A robot backs on to its dock to charge. This part holds its two live contacts and the beacon receiver at the rear of a steel base plate. 1,000 a year.

Datum: the plate's top face, midway between two M4 threads 68 mm apart.
- Contacts: 24 mm to each side, 15 mm up, facing rearward. Each has a 16 mm head and a 6 mm threaded stem 32 mm long, which also takes two 5.2 mm nuts and a 0.8 mm cable terminal.
- Receiver: M12 × 1 barrel, midway between the contacts at the same height.
- The plate is 5 mm thick; its screws are M4 × 35.
- Caster wheels sweep circles of 56 mm radius round points 74 mm to each side and 57 mm forward.
- The contacts carry 29.4 V at 5 A and must stay insulated from the plate.
- Docking pushes with up to 143 N.

Insulation comes first, so the block is acetal, which also drills and taps cleanly. It is sawn from bar to 80 × 20 × 30 mm and finished in a drill jig.

The depth follows from the contact stems: 32 mm less two nuts and a terminal, 11.2 mm, leaves 20.8, so 20 mm fits. The height follows from the screws: 30 mm of block leaves 5 mm of an M4 × 35 in the plate, its full thickness. At 80 mm long, the front corners pass the swinging casters by about 2 mm.

The stems run through 6.2 mm holes, and the receiver screws into a thread in the block itself. The vertical screw holes are 4.5 mm and lie outside the contacts, with 4.6 mm of plastic between the two bores.

A docking push of 143 N at 15 mm makes 2.1 N m. Over the 10 mm from screw line to edge that is about 107 N a screw, which M4 holds easily.

The part in CadQuery (millimetres):

```python
"""Contact block."""

import cadquery as cq

SIDES = (1, -1)
CLEAR = {3: 3.4, 4: 4.5, 5: 5.5, 6: 6.6}  # ISO 273 medium clearance holes
EYE_D = 12
BLOCK = (80, 20, 30)
BLOCK_SCREW_X = 34
CONTACT_X = 24
CONTACT_UP = 15
CONTACT_HOLE = 6.2

block = (
    cq.Workplane("XY")
    .box(*BLOCK, centered=(True, True, False))
    .pushPoints([(s * BLOCK_SCREW_X, 0) for s in SIDES])
    .circle(CLEAR[4] / 2)
    .cutThruAll()
)

front = cq.Workplane("XZ", origin=(0, 0, CONTACT_UP))
contact_holes = (
    front.pushPoints([(s * CONTACT_X, 0) for s in SIDES])
    .circle(CONTACT_HOLE / 2)
    .extrude(BLOCK[1], both=True)
)
eye = front.circle(EYE_D / 2).extrude(BLOCK[1], both=True)  # tapped for the dock receiver

result = block.cut(contact_holes).cut(eye)
```
